When the current stops, the floating rotor of a vacuum pump lands in a pair of dry ball bearings. This part holds the pair down in its seat. Datum: the pair's upper face, on the shaft's axis.

- Bearings: 12 × 21 mm, 10 mm high together. Clamp the outer rings only; the shoulder under them has an 18 mm bore.
- They stand 0.05 mm proud of the magnet yoke around them. The yoke has three M3 threads on a 31 mm circle, 120° apart from 0°.
- Load: with the pump upside down, the 15 N rotor drops 0.2 mm and pushes the pair against this part.
- The shaft is 15.5 mm across here and moves up to 0.12 mm sideways. A spinning collar, 24 mm across, starts at a height of 3.5 mm and can come 0.2 mm lower.
- Fixed epoxy begins at 4.5 mm, outside the collar. No screw may touch it.
- The part must not lead the yoke's stray field to the shaft.
- Vacuum, no oil or plating that sheds. 600 a year.

A flat ring does the job. Because the bearings stand 0.05 mm proud, it presses on them before it can touch the yoke, and needs no step.

It is turned from 304, which is non-magnetic, so the yoke's stray field is not led to the shaft. The steel needs no plating in vacuum.

The 18 mm bore matches the shoulder under the pair, so the outer rings are gripped over the same 1.5 mm from both sides. It leaves 1.2 mm around the shaft, or 1.1 mm when the rotor lands.

The thickness of 2.5 mm keeps 0.8 mm free under the collar at its lowest. The three screws are countersunk: a 3 mm cap head on this ring would reach 5.5 mm, into the epoxy at 4.5 mm. The countersinks are 6.8 mm wide and 1.7 mm deep, with 0.8 mm of straight hole left beneath. An outside diameter of 40 mm leaves 1.1 mm of metal beyond them.

In an upside-down landing the three M3 screws share the rotor's 15 N, 5 N each, with impact not counted.

The part in build123d (millimetres):

```python
"""Lower retainer."""

from math import cos, radians, sin
from build123d import *

CLEAR = {3: 3.4, 4: 4.5, 5: 5.5, 6: 6.6}
SINK_D = 6.8
LOWER_HOLES = (31, 3, 0)
RETAINER_T = 2.5
LOWER_RETAINER_D = 40
LOWER_LIP_D = 18


def polar(r, angle, z=0):
    return (r * cos(radians(angle)), r * sin(radians(angle)), z)


def places(circle, z=0):
    d, count, first = circle
    return [polar(d / 2, first + 360 * k / count, z) for k in range(count)]


def ring(inside, outside, height):
    with BuildPart() as part:
        with BuildSketch():
            Circle(outside / 2)
            Circle(inside / 2, mode=Mode.SUBTRACT)
        extrude(amount=height)
    return part.part


inside = LOWER_LIP_D
outside = LOWER_RETAINER_D
circle = LOWER_HOLES

with BuildPart() as part:
    add(ring(inside, outside, RETAINER_T))
    with Locations(*places(circle, RETAINER_T)):
        CounterSinkHole(CLEAR[3] / 2, SINK_D / 2, counter_sink_angle=90)

result = part.part
```
